- Inside a robot's turret, the main cable harness rises through the middle of a gear case and must then turn into the shoulder's hollow axis. This bracket holds it at two places on the way.
- Datum: the turret's axis at the gear case's top face; x rearward, y away from the shoulder joint, z up.
- Fixing: two M6 threads in that face at x = −75, y = ±45, in front of the axis. Another bracket's foot lies on top, under the same screws.
- The harness, 27 to 28 mm thick, must run level along y through the plane x = 0, at y = 135, at heights of 140 and 260 mm.
- Its cushioned clips each take one M6 screw, about 25.5 mm below the harness's centre, and hold it about 15.5 mm off their seat.
- An M6 earth stud is needed between the clips.
- Allow 30 N of pull at the upper clip in any level direction.
- Dry, purged air; 800 a year.

One bend does the job. The foot lies under the two screws, and an upright rises with its clip face 15.5 mm in front of the turret's axis, which puts the harness in the plane x = 0.

I cut it from 4 mm S235 by laser, bend it and zinc plate it. The foot is a strip 28 mm wide that runs sideways to the upright, which is 90 mm wide and begins at y = 58, clear of the rising harness. The weakest place is the foot at a screw hole: 30 × 260 / (21.4 × 4² / 6) = 137 MPa, below the yield of 235 MPa.

The clip screws come at heights of 114.5 and 234.5 mm. Their holes are 8.7 mm for self-clinching nuts, so the fitter needs only one hand behind the harness. The earth stud has a plain 6.6 mm hole between them, at y = 100.

The part in FreeCAD (millimetres):

```python
"""Harness mast. Its origin lies midway between the foot's two screws, 75 mm in front of the turret's axis; x, y and z run as in the brief."""

import math
import FreeCAD as App
import Part
from FreeCAD import Vector

SHOULDER_Z = 1010
REDUCER_1_Z = 590  # output face
LARGE_MOTOR_Z = 160
LARGE_BRACKET = (-75, 45)
THIN = 4
CLEAR = {6: 6.6}
CLINCH_HOLE = 8.7  # for a self-clinching nut M6
X, Y, Z = Vector(1, 0, 0), Vector(0, 1, 0), Vector(0, 0, 1)

CLIP_BORE, CLIP_BAND, CLIP_SCREW = 27, 2, 25.5  # DIN 3016 cushioned clips

CASE_TOP = REDUCER_1_Z + LARGE_MOTOR_Z
MAST_FRONT = -LARGE_BRACKET[0] - CLIP_BORE / 2 - CLIP_BAND
MAST_CLIPS = [(135, z - CASE_TOP - CLIP_SCREW) for z in (890, SHOULDER_Z)]
MAST_EARTH = (100, MAST_CLIPS[0][1] + 75)
MAST_TOP = MAST_CLIPS[1][1] + 45

RADIUS = 1.5 * THIN  # inside the bend
BEND_X, BEND_Z = MAST_FRONT - THIN - RADIUS, THIN + RADIUS  # the bend's axis


def bend_point(r, angle):
    """A point of the bend, at an angle from its lower end."""
    a = math.radians(angle)
    return Vector(BEND_X + r * math.sin(a), 58, BEND_Z - r * math.cos(a))


def bend_arc(r):
    return Part.Arc(bend_point(r, 0), bend_point(r, 45), bend_point(r, 90)).toShape()


def rounded(shape, r, points):
    """The shape with a fillet on the edges that have their middles at the points."""
    edges = [e for e in shape.Edges if any(e.CenterOfMass.distanceToPoint(p) < 0.01 for p in points)]
    return shape.makeFillet(r, edges)


# Section of the bent sheet
inner, outer = RADIUS, RADIUS + THIN
foot_end = [Vector(-14, 58, THIN), Vector(-14, 58, 0)]
wall_end = [Vector(MAST_FRONT, 58, MAST_TOP), Vector(MAST_FRONT - THIN, 58, MAST_TOP)]
section = Part.Wire([
    Part.makePolygon([bend_point(inner, 0), *foot_end, bend_point(outer, 0)]).Edges[0],
    Part.makeLine(foot_end[0], foot_end[1]),
    Part.makeLine(foot_end[1], bend_point(outer, 0)),
    bend_arc(outer),
    Part.makeLine(bend_point(outer, 90), wall_end[0]),
    Part.makeLine(wall_end[0], wall_end[1]),
    Part.makeLine(wall_end[1], bend_point(inner, 90)),
    bend_arc(inner),
])
mast = Part.Face(section).extrude(Y * 90)

# Foot
foot = Part.makeBox(28, 116, THIN, Vector(-14, -58, 0))
mast = mast.fuse(foot).removeSplitter()

# Corners
mast = rounded(mast, 30, [Vector(-14, 148, THIN / 2)])
mast = rounded(mast, 8, [Vector(14, 58, THIN / 2)])
mast = rounded(mast, 5, [Vector(-14, -58, THIN / 2), Vector(14, -58, THIN / 2)]
               + [Vector(MAST_FRONT - THIN / 2, y, MAST_TOP) for y in (58, 148)])

# Holes
holes = [Part.makeCylinder(CLEAR[6] / 2, THIN + 2, Vector(0, way * LARGE_BRACKET[1], -1), Z) for way in (-1, 1)]
for (y, z), d in [(p, CLINCH_HOLE) for p in MAST_CLIPS] + [(MAST_EARTH, CLEAR[6])]:
    holes.append(Part.makeCylinder(d / 2, THIN + 2, Vector(MAST_FRONT - THIN - 1, y, z), X))

result = mast.cut(holes)
Part.show(result)
```
